- Housing and air cylinder of a two-finger gripper. 0.7 MPa, indoors, 3,000 a year.
- Datum: centre of base; Z up, X wide, Y deep. Room: X ±40, Y ±22.5, Z 0 to 72.
- Piston seal, 32 mm, runs from Z 14.2 to 24.8.
- Pressed bush 16x8 mm, flange 20x2, starts at Z 36; rod seal 12x16x3 above it.
- Cap 33.9 mm, Z 4.1 to 8.9, on a 34x1.5 circlip.
- Adapter: spigot 34x2 mm, two M6 on a 46 mm circle. Side plates: M6 at X ±23, Z 37.5, both Y faces.
- Finger pins 5x39.8 mm along Y at X ±21, Z 58; 720 N each; must not creep out.
- Fingers 18 mm wide, between 0.3 mm shims standing at Z 48.5, with 3 mm lugs below at X ±13, Y ∓1.6.
- Two M5 fittings on one X face; magnetic switches in T-slots 6.4x3.2 behind 5.2 mm.

The switches must sense through the wall, so it has to be non-magnetic, and their T-slots run straight up from the base to the finger slot. Both suit an extrusion in 6063-T6, sawn at 68 mm, then bored, milled and hard anodised.

The section is 60 x 40 mm. The cylinder's thinnest pressurised wall, at the lower port's groove, is 2.7 mm: 0.7 x 17 / 2.7 = 4.4 MPa. That 34 mm groove keeps the drilling's edge off the piston seal, and a ramp leads the seal into the bore by Z 14.2.

Bush and rod seal share one 16 mm seat, bored from the base in line with the cylinder. A 1 mm lip holds the seal.

The slot is 18.8 mm wide, which leaves 0.2 mm beside fingers and shims. Each cheek is 10.6 mm thick; one alone would carry a pin at 720 / (5 x 10.6) = 14 MPa. M4 set screws in one cheek lock the pins.

The base threads sit 30° off the X axis, clear of the T-slots.

The model, in CadQuery:

```python
"""Body."""

from math import cos, radians, sin, tan
import cadquery as cq

M4, M5, M6 = (4, 0.7, 4.4), (5, 0.8, 5.6), (6, 1, 6.4)
EDGE = 0.3  # broken edges
PLAY = 0.03  # running fits of ground parts
SEAL_LEAD = (0.4, 1)  # across and along, where a seal slides on
PIVOT_X, PIVOT_Z = 21, 58
BODY_W, BODY_T, BODY_H = 60, 40, 68
CORNER_R = 0.8
BAND_W, BAND_DEPTH = 27.5, 0.3  # shallow bands down the front and the back
MOUTH_W, NECK_W, NECK_DEPTH = 11, 5.2, 7  # sensor groove
TEE_W, TEE_DEPTH = 6.4, 3.2  # standard T-slot for cylinder switches
GROOVE_R = 0.4
SLOT_W, FLOOR_Z = 18.8, 48.5  # the width is H9
PIVOT_D = 5
PIVOT_HOLE = PIVOT_D + PLAY  # in cheeks and fingers, for a DIN 5402-3 needle roller
LUG_X, LUG_HOLE_D, LUG_HOLE_DEPTH = 13, 5, 4  # a hole in the slot's floor for each shim's lug
MOUNT_PITCH, MOUNT_Z = 46, 37.5  # M6 mounting holes, drilled right through
MOUNT_THREAD = 12  # from each face
BASE_ANGLE, BASE_THREAD, BASE_DRILL = 30, 13, 16  # two M6 in the base, on the same pitch
SET_Y = -14.6
PORTS = {"open": (-12, 11), "close": (12, 31)}  # y, z of the M5 x 0.8 air ports
PORT_THREAD, PORT_DRILL = 6, 12
AIRWAY_D, AIRWAY_END = 2, 8.5  # from each port into the bore
BORE_D, BORE_TOP = 32, 38
RECESS_D = 34  # locating recess 34 H9, which also takes the cap
STEP_D, STEP_Z = 33.2, 9  # conical stop for the cap, wider than the piston seal
PORT_RELIEF_D, PORT_RELIEF_W = 34, 2.4  # the lower airway ends in this groove, where the seal cannot touch it
PORT_RAMPS = (0.5, 2)  # below and above the groove; the upper one leads the seal into the bore
CLIP_GROOVE_D, CLIP_GROOVE_Z, CLIP_GROOVE_W = 35.7, 2.6, 1.6  # for a DIN 472 ring 34 x 1.5
GLAND_D, GLAND_W = 16, 3.5  # H7, for a rod seal 12 x 16 x 3 and the bush behind it
LIP_BORE = 12.3  # clear of the rod
BUSH_L = 8
FLANGE_T = 2
BUSH_Z = BORE_TOP - FLANGE_T
LIP_Z = BUSH_Z + BUSH_L + GLAND_W


def tap_drill(thread):
    return thread[0] - thread[1]


def turned(points):
    """A profile given as radius and height, revolved about the z axis."""
    return cq.Workplane("XZ").polyline(points).close().revolve(360, (0, 0, 0), (0, 1, 0))


def drilled(d, depth, point=118):
    """A blind hole down from z = 0, with the drill's point."""
    return turned([(0, 0), (0, -depth - d / 2 / tan(radians(point / 2))), (d / 2, -depth), (d / 2, 0)])


def mouth(d):
    """A 90 degree countersink, d across at z = 0."""
    return turned([(0, 0), (0, -d / 4), (d / 4, -d / 4), (d / 2, 0)])


def tapped(thread, depth, drill=None):
    """A countersunk thread down from z = 0, and its blind core hole if it has one."""
    hole = cq.Workplane("XY").circle(thread[0] / 2).extrude(-depth).union(mouth(thread[2]))
    if drill:
        hole = hole.union(drilled(tap_drill(thread), drill))
    return hole


def face_at(point, normal):
    return cq.Location(cq.Plane(origin=point, normal=normal))


def rounded_outline(corners):
    """A sketch through corners given as x, y and radius."""
    outline = cq.Sketch().face(cq.Wire.makePolygon([cq.Vector(x, y, 0) for x, y, _ in corners], close=True))
    for x, y, radius in corners:
        if radius:
            outline.vertices(cq.selectors.NearestToPointSelector((x, y, 0))).fillet(radius).reset()
    return outline


def body_outline():
    """The extruded section, anticlockwise: x, y and the radius of each corner."""
    x, y = BODY_W / 2, BODY_T / 2
    flare = (MOUTH_W - NECK_W) / 2
    quarter = [
        (x - NECK_DEPTH - TEE_DEPTH, TEE_W / 2, GROOVE_R),
        (x - NECK_DEPTH, TEE_W / 2, 0),
        (x - NECK_DEPTH, NECK_W / 2, 0),
        (x - flare, NECK_W / 2, GROOVE_R),
        (x, MOUTH_W / 2, GROOVE_R),
        (x, y, CORNER_R),
        (BAND_W / 2, y, 0),
        (BAND_W / 2, y - BAND_DEPTH, 0),
    ]
    half = quarter + [(-a, b, r) for a, b, r in reversed(quarter)]
    return half + [(-a, -b, r) for a, b, r in half]


def bore_outline():
    """Radius and height of the cylinder's wall, from the base to the end of the bore, with a lead-in wherever a seal enters."""
    past_clip = CLIP_GROOVE_Z + CLIP_GROOVE_W
    below, above = (PORTS["open"][1] + way * PORT_RELIEF_W / 2 for way in (-1, 1))
    return [
        (RECESS_D / 2 + SEAL_LEAD[0], 0),
        (RECESS_D / 2, SEAL_LEAD[1]),
        (RECESS_D / 2, CLIP_GROOVE_Z),
        (RECESS_D / 2 + SEAL_LEAD[0], past_clip),
        (RECESS_D / 2, past_clip + SEAL_LEAD[1]),
        (RECESS_D / 2, STEP_Z - (RECESS_D - STEP_D) / 2),
        (STEP_D / 2, STEP_Z),
        (STEP_D / 2, below - PORT_RAMPS[0]),
        (PORT_RELIEF_D / 2, below),
        (PORT_RELIEF_D / 2, above),
        (BORE_D / 2, above + PORT_RAMPS[1]),
        (BORE_D / 2, BORE_TOP),
    ]


def gland_outline():
    """Radius and height of the seat for bush and rod seal, from its lead-in to the lip."""
    return [(GLAND_D / 2 + SEAL_LEAD[0], BORE_TOP), (GLAND_D / 2, BORE_TOP + SEAL_LEAD[1]), (GLAND_D / 2, LIP_Z)]


def lug_holes():
    return [(LUG_X, 0), (-LUG_X, 0)]


def base_holes():
    x, y = MOUNT_PITCH / 2 * cos(radians(BASE_ANGLE)), MOUNT_PITCH / 2 * sin(radians(BASE_ANGLE))
    return [(x, y), (-x, -y)]


body = (
    cq.Workplane("XY")
    .box(BODY_W, BODY_T, BODY_H, centered=(True, True, False))
    .edges("|Z")
    .fillet(CORNER_R)
    .faces("<Z or >Z")
    .edges()
    .chamfer(EDGE)
)

# Bands and sensor grooves of the extruded section
body = body.intersect(cq.Workplane("XY").placeSketch(rounded_outline(body_outline())).extrude(BODY_H))

# Finger slot, with a lead-in along each cheek
wall = [(SLOT_W / 2, FLOOR_Z), (SLOT_W / 2, BODY_H - EDGE), (SLOT_W / 2 + EDGE, BODY_H)]
body = body.cut(
    cq.Workplane("YZ")
    .polyline(wall + [(-y, z) for y, z in reversed(wall)])
    .close()
    .extrude(BODY_W / 2, both=True)
)

# Cylinder, gland, lip and circlip groove
r = LIP_BORE / 2
lip = [(r, LIP_Z), (r, FLOOR_Z - EDGE), (r + EDGE, FLOOR_Z)]
body = body.cut(turned([(0, 0), *bore_outline(), *gland_outline(), *lip, (0, FLOOR_Z)]))
body = body.cut(
    cq.Workplane("XY", origin=(0, 0, CLIP_GROOVE_Z)).circle(CLIP_GROOVE_D / 2).extrude(CLIP_GROOVE_W)
)

# Holes for the shims' lugs
for x, y in lug_holes():
    body = body.cut(drilled(LUG_HOLE_D, LUG_HOLE_DEPTH, point=140).translate((x, y, FLOOR_Z)))
    body = body.cut(mouth(LUG_HOLE_D + 2 * EDGE).translate((x, y, FLOOR_Z)))

# Pivot holes and mounting holes
body = body.cut(
    cq.Workplane("XZ")
    .pushPoints([(PIVOT_X, PIVOT_Z), (-PIVOT_X, PIVOT_Z)])
    .circle(PIVOT_HOLE / 2)
    .pushPoints([(MOUNT_PITCH / 2, MOUNT_Z), (-MOUNT_PITCH / 2, MOUNT_Z)])
    .circle(tap_drill(M6) / 2)
    .extrude(BODY_T / 2, both=True)
)
for side in (1, -1):
    for face in (1, -1):
        pivot = face_at((side * PIVOT_X, face * BODY_T / 2, PIVOT_Z), (0, face, 0))
        body = body.cut(mouth(PIVOT_D + 2 * EDGE).val().moved(pivot))
        mount = face_at((side * MOUNT_PITCH / 2, face * BODY_T / 2, MOUNT_Z), (0, face, 0))
        body = body.cut(tapped(M6, MOUNT_THREAD).val().moved(mount))

    # Set screw hole, as far as the pivot's axis
    set_screw = face_at((side * BODY_W / 2, SET_Y, PIVOT_Z), (side, 0, 0))
    body = body.cut(tapped(M4, BODY_W / 2 - PIVOT_X).val().moved(set_screw))

# Air ports
for y, z in PORTS.values():
    port = face_at((BODY_W / 2, y, z), (1, 0, 0))
    body = body.cut(tapped(M5, PORT_THREAD, PORT_DRILL).val().moved(port))
    body = body.cut(drilled(AIRWAY_D, BODY_W / 2 - AIRWAY_END).val().moved(port))

# Mounting holes in the base
for x, y in base_holes():
    body = body.cut(tapped(M6, BASE_THREAD, BASE_DRILL).val().moved(face_at((x, y, 0), (0, 0, -1))))

result = body
```
